Behind the 1000 °C chamber of a laboratory furnace lies a bay with electrical terminals. This part insulates the one from the other and guides everything that passes between them. Positions are from the chamber's axis, seen from the front.

- Space: 272 mm wide, from 153 mm below the axis to 96 mm above, between other insulation.
- Depth: 81 mm from the chamber's rear wall to a steel bulkhead. Soft packing in front needs 16 mm of it and presses the part onto the bulkhead.
- Flue: 20 mm outside, at (85, 42).
- Air tube: 16 mm, at (−85, −42), cemented in.
- Two probes: 8 mm, at (0, 35) and (−45, 35).
- Two insulating sleeves for heater leads: 14 mm, at (±20, −74).
- Fumes must not leak along these into the bay.
- Heat: no more than about 120 W through the 256 × 176 mm behind the chamber, with up to 900 K across the part.
- Build rate: 3,600 furnaces a year, one in each.

Heat and fumes must both stop here, while six round pieces pass through. Ceramic fibre board insulates, stands the temperature and drills easily. A block is sawn to size, and all the ports are then drilled from one side in one set-up, which keeps their spacing true.

The board takes all the depth left by the packing, 65 mm. Behind the chamber it passes about 0.15 × 0.256 × 0.176 × 900 / 0.065 = 94 W, still to be tested.

It measures 271 × 248 mm. That is 1 mm less than the space each way, so it slides in without scraping the insulation round it.

The ports are only 0.3 mm larger than the tubes, probes and sleeves. The board therefore holds them in line over 65 mm and leaves a gap of 0.15 mm a side for fumes. That gap slows fumes but does not stop them. The soft packing in front seals round the flue, air tube and probes, but its holes for the 4 mm heater leads are 14 mm wide and leave the sleeves' front ends open. Those two holes must be made 4 mm, so that the packing closes round the leads and covers the sleeves' ends. The lead ports, 14.3 mm wide and 40 mm apart, keep about 26 mm of board between them.

CAD program (FreeCAD, mm):

```python
"""Back slab. Origin on the muffle's axis"""

from math import hypot
import FreeCAD as App
import Part
from FreeCAD import Vector

CHAMBER_W, CHAMBER_H, CHAMBER_Z = 200, 120, 373
MUFFLE_WALL = 28
MUFFLE_W = CHAMBER_W + 2 * MUFFLE_WALL
MUFFLE_H = CHAMBER_H + 2 * MUFFLE_WALL
BRICK_H = 65
BACK_T = 65
BOARD_PLAY = 1
BLANKET = 8  # soft 10 mm blanket as packed: it takes up the fired muffle's scatter and growth
TUNNEL_W = MUFFLE_W + 2 * BLANKET
TUNNEL_H = BRICK_H + MUFFLE_H + BLANKET
BED_Z = CHAMBER_Z - MUFFLE_H / 2 - BRICK_H
WIRE = 2
COIL_R = 5
TAIL_R = 3
LEAD_D = 4
SLEEVE_D = 14
RING_W, RING_H = CHAMBER_W + MUFFLE_WALL, CHAMBER_H + MUFFLE_WALL
HALF_RING = ([Vector((i + 0.5) * RING_W / 5, -RING_H / 2, 0) for i in range(3)]
             + [Vector(RING_W / 2, i * RING_H / 4, 0) for i in (-1, 0, 1)]
             + [Vector((i + 0.5) * RING_W / 5, RING_H / 2, 0) for i in (2, 1, 0)])
CHANNELS = HALF_RING + [-p for p in HALF_RING]
TAIL_OFF = hypot(COIL_R, TAIL_R)
TAIL_X = CHANNELS[0].x - TAIL_OFF
LEAD_X = TAIL_X + (WIRE + LEAD_D) / 2
FLUE_X = 85
FLUE_D = 20
FLUE_UP = 42
PROBE_D = 8
PROBE_UP = 35
PROBES = (0, -45)
INLET_D = 16
PORT_ROOM = 0.3
PORTS = [(FLUE_X, FLUE_UP, FLUE_D), (-FLUE_X, -FLUE_UP, INLET_D)] + [(x, PROBE_UP, PROBE_D) for x in PROBES]
LEAD_PORTS = [(x, -RING_H / 2, SLEEVE_D) for x in (-LEAD_X, LEAD_X)]


def rod(d, start, end):
    """A round feature along z."""
    return Part.makeCylinder(d / 2, abs(end - start), Vector(0, 0, min(start, end)))


def block(w, h, start, end):
    """A square feature along z."""
    return Part.makeBox(w, h, abs(end - start), Vector(-w / 2, -h / 2, min(start, end)))


def holes(places, d, reach):
    """Holes through the wall at each place."""
    return [rod(d, -reach, reach).translated(Vector(x, y, 0)) for x, y in places]


board = block(TUNNEL_W - BOARD_PLAY, TUNNEL_H - BOARD_PLAY, 0, -BACK_T)
board.translate(Vector(0, BED_Z + (TUNNEL_H - BOARD_PLAY) / 2 - CHAMBER_Z, 0))
for x, up, d in PORTS + LEAD_PORTS:
    board = board.cut(holes([(x, up)], d + PORT_ROOM, 2 * BACK_T))

result = board
Part.show(result)
```
